Five counterweight plates, 112 kg together, hang on each side of the machine's tail tube. Design the piece that holds one pack off the tube.

Measure from the machine's middle plane. The tube's flat side is at 40 mm, and the first plate's inner face must stand at 65 mm. A 24 mm bar crosses the tube and carries the plates, whose holes are 24.6 mm. The tube's wall is flat for 44 mm below the bar's centre, and further above it.

An M10 bolt in the bar's end pulls the pack inwards with up to 25 kN. The piece must stay in place when the plates are taken off. It lives outdoors. We need 300 a year.

The piece is a strut round the bar, so a plain ring does the job. Its length is the room between tube and plate: 65 - 40 = 25 mm.

I turn it from S355, which gives square ends and a repeatable length and welds readily to the tube. The weld keeps it there when the plates are off. Bare S355 rusts outdoors, so it is painted together with the tube after welding.

The bore is 24.5 mm, which lets the 24 mm bar slide through. The outside is 40 mm, well within the tube's flat. With 0.5 mm broken off the edges, each end face still has about 684 mm2. The bolt's 25 kN then presses with 37 MPa, far below the steel's yield.

The part in FreeCAD (millimetres):

```python
"""Tail spacer. z = 0 is the end on the tube's flat side, 40 from the machine's middle plane; z runs outward to the plates."""

import FreeCAD as App
import Part
from FreeCAD import Vector

TAIL = (140, 80, 5)
WEIGHT_Y = 65
WEIGHT_BAR_D = 24


def turned(profile):
    """A body of revolution about the z axis, from its half section (r, z)."""
    points = [Vector(r, 0, z) for r, z in profile]
    face = Part.Face(Part.makePolygon(points + points[:1]))
    return face.revolve(Vector(0, 0, 0), Vector(0, 0, 1), 360)


def sleeve_profile(outer, bore, length, lead=0.5):
    r, b = outer / 2, bore / 2
    return [(b + lead, 0), (r - lead, 0), (r, lead), (r, length - lead), (r - lead, length), (b + lead, length), (b, length - lead), (b, lead)]


length = WEIGHT_Y - TAIL[1] / 2

result = turned(sleeve_profile(40, WEIGHT_BAR_D + 0.5, length))
Part.show(result)
```
